Behind a round-ended window of 72 x 24 mm in a robot's chest sit two depth cameras, and one part must hold both. The chest's inside is flat there and leans back 6°; one camera, on the robot's left, looks 30° below the horizontal and the other 30° above it, each with a view of 70 x 58° that must stay free. A camera is 24 x 20 mm and 20 mm deep, weighs 25 g, and has two ears at its back for 2.9 mm tapping screws 34 mm apart. Make 150 a year, for indoor use, with no outside fastener in sight.

Seen from the leaning chest, the cameras point 36° down and 24° up. Two seats at such different angles in one small part suit printing, here in ABS, which also bonds well to an ABS chest.

The holder is 78 x 52 mm. Two rails, 9 mm wide and 3 mm thick, lie against the chest above and below the window and give the glue its area. Three cheeks stand on them, with 25 mm gaps for the 24 mm camera bodies.

Each cheek is cut off along the planes of the cameras' backs, so the ears lie flat and the angle is set by the part alone. The middle cheek takes one screw from each camera, which keeps them 34 mm apart and both behind the window. The pilot holes are 2.3 mm wide and 9 mm deep.

A V-shaped arch through all three cheeks, 12 mm high at its peak, keeps them out of the view.

The model, in FreeCAD:

```python
"""Camera holder. Three cheeks on two rails, which lie against the chest at z = 0. An arch through the cheeks keeps the view free."""

import FreeCAD as App
import Part
from FreeCAD import Vector

SIDES = (1, -1)


def grid(wide, long, x=0, y=0):
    """The corners of a hole pattern; a pattern without width or length is a pair."""
    return sorted({(x + i * wide / 2, y + j * long / 2) for i in SIDES for j in SIDES})


PILOT_D = 2.3
LEAN = 6
CAMERA = (24, 20, 20)
CAMERA_HOLES = grid(34, 0)
CAMERA_HOLDER = (78, 52, 3)
CAMERA_RAIL = (9, 3)
CAMERA_ARCH = 12
CAMERA_DIP, CAMERA_RISE, CAMERA_BACK = 30, 5, 6.5


def camera_planes():
    """In the camera holder: the backs of the two depth cameras."""
    planes = []
    for side in SIDES:
        front = App.Placement(
            Vector(side * CAMERA_HOLES[1][0], side * CAMERA_RISE, -CAMERA_BACK),
            App.Rotation(Vector(1, 0, 0), LEAN + side * CAMERA_DIP),
        )
        planes.append(front * App.Placement(Vector(0, 0, -CAMERA[2]), App.Rotation()))
    return planes


def pins(plane, points, d, z0, z1):
    """Cylinders for holes or bosses, from z0 to z1 over a plane."""
    return [Part.makeCylinder(d / 2, z1 - z0, Vector(x, y, z0)).transformed(plane.toMatrix()) for x, y in points]


(wide, high, corner_r), (rail_w, rail_t), deep = CAMERA_HOLDER, CAMERA_RAIL, 2 * CAMERA[2]
holder = Part.makeBox(wide, high, deep, Vector(-wide / 2, -high / 2, -deep))
holder = holder.makeFillet(corner_r, [e for e in holder.Edges if e.BoundBox.ZLength > deep / 2])

for back in camera_planes():
    behind = Part.makeBox(4 * wide, 4 * wide, 2 * deep, Vector(-2 * wide, -2 * wide, -2 * deep))
    holder = holder.cut(behind.transformed(back.toMatrix()))
    for pin in pins(back, CAMERA_HOLES, PILOT_D, 0, 9):
        holder = holder.cut(pin)

gap_w, gap_h = CAMERA[0] + 1, high - 2 * rail_w
for x, y in CAMERA_HOLES:
    holder = holder.cut(Part.makeBox(gap_w, gap_h, deep, Vector(x - gap_w / 2, y - gap_h / 2, -deep)))
    holder = holder.cut(Part.makeBox(gap_w, high, deep, Vector(x - gap_w / 2, y - high / 2, -rail_t - deep)))

arch = Part.makePolygon([
    Vector(-wide, CAMERA_ARCH, 0),
    Vector(-wide, 0, CAMERA_ARCH),
    Vector(-wide, -CAMERA_ARCH, 0),
    Vector(-wide, 0, -CAMERA_ARCH),
    Vector(-wide, CAMERA_ARCH, 0),
])
holder = holder.cut(Part.Face(arch).extrude(Vector(2 * wide, 0, 0)))

result = holder.removeSplitter()
Part.show(result)
```
